A clear hose stands upright behind a cleaning robot and shows the level in its clean tank. Cleaners take the hose out by hand, lower it to drain the tank, and put it back, perhaps daily.
- Hose: 32 outside, soft, vertical. Its axis is at x 130, y 476 from the robot's centre datum.
- Ahead of it is a plastic cover, gently curved. Its outer face passes about 35 ahead of the hose axis, at y 441.
- Anywhere from 420 to 580 above the floor is free.
- No holes through the cover: water runs down it.
- One per robot, 200 a year.

Daily use by hand means a snap fit. The clip is a C with a 32 mm bore and 3 mm walls, open to the rear. Its mouth is 29 mm, so the soft hose squeezes through by 1.5 mm a side and then sits free of strain. Cut straight, though, each jaw would end in a sharp outer edge of about 40 degrees, which would scuff the hose and catch fingers day after day. Both edges are therefore rounded to a 1 mm radius; the mouth stays 29 mm. It is 28 mm tall, from 470 to 498 above the floor, which is enough to keep the hose upright.

A foot 26 mm wide bridges the gap to the cover. Its end is cut to the cover's own curve, so it beds fully and can be bonded without a hole.

That fitted face differs from any standard clip, and 200 a year doesn't ask for a mould, so it is sintered in PA12. The nylon also flexes repeatedly at the jaws without cracking.

The model, in FreeCAD:

```python
"""Sight clip."""

import math
import FreeCAD as App
import Part
from FreeCAD import Vector

SEAM = -28
TOP = 616
TAIL = ((20, 331, 472, 3.8, 0), (140, 333, 475, 3.8, 0), (270, 335, 478, 3.8, 0), (400, 331, 476, 3.8, 0), (500, 324, 471, 3.8, 0), (560, 316, 466, 3.8, 0),
        (596, 305, 458, 3.8, 0), (612, 293, 451, 3.8, 0), (TOP, 283, 446, 3.8, 0), (TOP, 272, 440, 3.8, 0))
DRAINS = ((-130, 326), (130, 326))
DRAIN_BEND = 75
DRAIN_TOP = 540


def skin_point(rows, s, angle):
    """The skin at row s, which may lie between two rows, and at an angle from the centre line."""
    before, after = (tuple(2 * p - q for p, q in zip(rows[a], rows[b])) for a, b in ((0, 1), (-1, -2)))
    k = min(max(int(s), 0), len(rows) - 2)
    t = s - k
    weights = ((1 - t) ** 3, 3 * t**3 - 6 * t * t + 4, -3 * t**3 + 3 * t * t + 3 * t + 1, t**3)
    z, half, reach, full, rise = (sum(w * v for w, v in zip(weights, column)) / 6 for column in zip(*(before, *rows, after)[k:k + 4]))
    c, s = math.cos(math.radians(angle)), math.sin(math.radians(angle))
    r = (max(c, 0) ** full + abs(s) ** full) ** (-1 / full)
    y = reach * r * c
    return Vector(half * r * s, SEAM + y, z - rise * y)


def hull(rows):
    """The solid inside the skin."""
    sections = []
    for s in (k / 3 for k in range(3 * len(rows) - 2)):
        points = [skin_point(rows, s, angle) for angle in range(-98, 99, 7)]
        curve = Part.BSplineCurve()
        curve.interpolate(Points=points, Parameters=[float(i) for i in range(len(points))])
        sections.append(Part.Wire([curve.toShape(), Part.makeLine(points[-1], points[0])]))
    return Part.makeLoft(sections, True, False, False, 8)


def make_drain_clip():
    x, y = DRAINS[1][0], DRAINS[1][1] + 2 * DRAIN_BEND
    z = DRAIN_TOP - 70

    def at(u, v):
        return Vector(x + u, y + v, z)

    jaw = 29 / 2
    jaw_in = math.sqrt(16**2 - jaw**2)
    jaw_out = math.sqrt(19**2 - jaw**2)
    foot = 26 / 2
    foot_top, foot_end = -32 + 36 / 2, -32 - 36 / 2
    shoulder = math.sqrt(19**2 - foot_top**2)  # where the ring meets the top of the foot

    outline = Part.Wire([
        Part.Arc(at(jaw, jaw_in), at(0, -16), at(-jaw, jaw_in)).toShape(),
        Part.makeLine(at(-jaw, jaw_in), at(-jaw, jaw_out)),
        Part.Arc(at(-jaw, jaw_out), at(-19, 0), at(-shoulder, foot_top)).toShape(),
        Part.makeLine(at(-shoulder, foot_top), at(-foot, foot_top)),
        Part.makeLine(at(-foot, foot_top), at(-foot, foot_end)),
        Part.makeLine(at(-foot, foot_end), at(foot, foot_end)),
        Part.makeLine(at(foot, foot_end), at(foot, foot_top)),
        Part.makeLine(at(foot, foot_top), at(shoulder, foot_top)),
        Part.Arc(at(shoulder, foot_top), at(19, 0), at(jaw, jaw_out)).toShape(),
        Part.makeLine(at(jaw, jaw_out), at(jaw, jaw_in)),
    ])
    clip = Part.Face(outline).extrude(Vector(0, 0, 28))
    # the jaws' outer edges, over which hose and fingers rub
    rubbed = [e for e in clip.Edges if e.BoundBox.ZLength > 27 and e.CenterOfMass.y > y + (jaw_in + jaw_out) / 2]
    clip = clip.makeFillet(1, rubbed)
    return clip.cut(hull(TAIL))


result = make_drain_clip()
Part.show(result)
```
